The last moving piece of a robot arm joins the output of its final gearbox to whatever tool the customer bolts on.

- Gearbox side: a spigot of 50 mm, 5 mm high; twelve M8 threads on an 80 mm circle; an 8 mm locating pin, 50 mm from the axis, standing 8 mm out.
- Tool side: ISO 9409-1-160, that is a 100 mm centring recess, eleven M12 threads at 30° steps on a 160 mm circle, and a 12 mm pin hole in the twelfth place.
- The gearbox screws must not stand in the tool's recess.
- Load: 150 kg centred 300 mm in front; torque 600 N m, with peaks of 1,500 N m.
- A 6 mm gauge pin must find the disc's zero from the side.

A round steel plate with a bore on each face is a lathe job, and 42CrMo4 gives strong M12 threads for tools that are changed often. The outside is 200 mm.

The thickness adds up from the middle: 8 mm of tool recess, 8 mm for the sunk M8 heads and 6 mm of metal under them make 22 mm. The heads end flush with the recess floor. The M12 threads go right through and so are 22 mm long.

With class 12.9 screws the joint holds 12 × 29 kN × 0.15 × 0.04 m = 2.1 kN m by friction, over the 1.5 kN m peak. The 8 mm pin therefore only sets the angle. The rear bore is 6 mm deep, so the spigot doesn't touch bottom. The gauge hole is in the rim, opposite the tool's pin.

The model, in FreeCAD:

```python
"""Turning disc."""

import math
import FreeCAD as App
import Part
from FreeCAD import Vector

M8_CLEAR, M8_SPOT = 9, 15


def polar(radius, angle):
    return radius * math.cos(math.radians(angle)), radius * math.sin(math.radians(angle))


def circle(z, pcd, angles):
    """Places on a bolt circle; a count stands for even steps that straddle x."""
    angles = [(k + 0.5) * 360 / angles for k in range(angles)] if isinstance(angles, int) else angles
    return [Vector(*polar(pcd / 2, angle), z) for angle in angles]


def hole_cut(place, way, d, depth):
    """A blind hole with a drill point, drilled from place along way."""
    r = d / 2
    point = r / math.tan(math.radians(59))
    bore = Part.makeCylinder(r, depth, place, way)
    return bore.fuse(Part.makeCone(r, 0, point, place + way * depth, way))


def dowel_holes(places, way, dowel):
    return [hole_cut(place, way, dowel[0], dowel[1] / 2 + 0.5) for place in places]


def gauge_hole(place, way):
    """Each axis has one in both of its links. A gauge with two pins enters the pair only at the axis's zero."""
    return hole_cut(place, way, *GAUGE_HOLE)


LINK_DOWEL, GAUGE_HOLE = (8, 16), (6, 8)  # dowels clock each link on its pilot
REDUCER_6 = {"output_bolts": (8, 80, 12), "dowels": (100, (0,))}
PILOT = 5  # height of the carriers' spigots
DISC_THICK = 22
TOOL_PCD = 160
TOOL_ANGLES = range(30, 360, 30)
TOOL_THREAD = 12
TOOL_PIN = (12, 24)
DISC_GRIP = 6
TURNING_DISC = [(0, -8), (50, -8), (50, -1), (51, 0), (99, 0), (100, -1), (100, 1 - DISC_THICK), (99, -DISC_THICK), (26, -DISC_THICK), (25, 1 - DISC_THICK),
                (25, PILOT + 1 - DISC_THICK), (0, PILOT + 1 - DISC_THICK)]
DISC_SCREWS = circle(DISC_GRIP - DISC_THICK, *REDUCER_6["output_bolts"][1:])
TOOL_DOWEL = Vector(TOOL_PCD / 2, 0, 0)

profile = [Vector(x, 0, z) for x, z in TURNING_DISC]
blank = Part.Face(Part.makePolygon(profile + profile[:1])).revolve(Vector(0, 0, 0), Vector(0, 0, 1), 360)

holes = []
for place in DISC_SCREWS:
    holes.append(Part.makeCylinder(M8_CLEAR / 2, DISC_THICK, place - Vector(0, 0, DISC_GRIP + 1)))
    holes.append(Part.makeCylinder(M8_SPOT / 2, 8, place))
for place in circle(0, TOOL_PCD, TOOL_ANGLES):
    holes.append(Part.makeCylinder(TOOL_THREAD / 2, DISC_THICK + 2, place + Vector(0, 0, 1), Vector(0, 0, -1)))
holes.append(Part.makeCylinder(TOOL_PIN[0] / 2, DISC_THICK + 2, TOOL_DOWEL + Vector(0, 0, 1), Vector(0, 0, -1)))
holes += dowel_holes(circle(-DISC_THICK, *REDUCER_6["dowels"]), Vector(0, 0, 1), LINK_DOWEL)
holes.append(gauge_hole(Vector(-100, 0, -DISC_THICK / 2), Vector(1, 0, 0)))

result = blank.cut(holes)
Part.show(result)
```
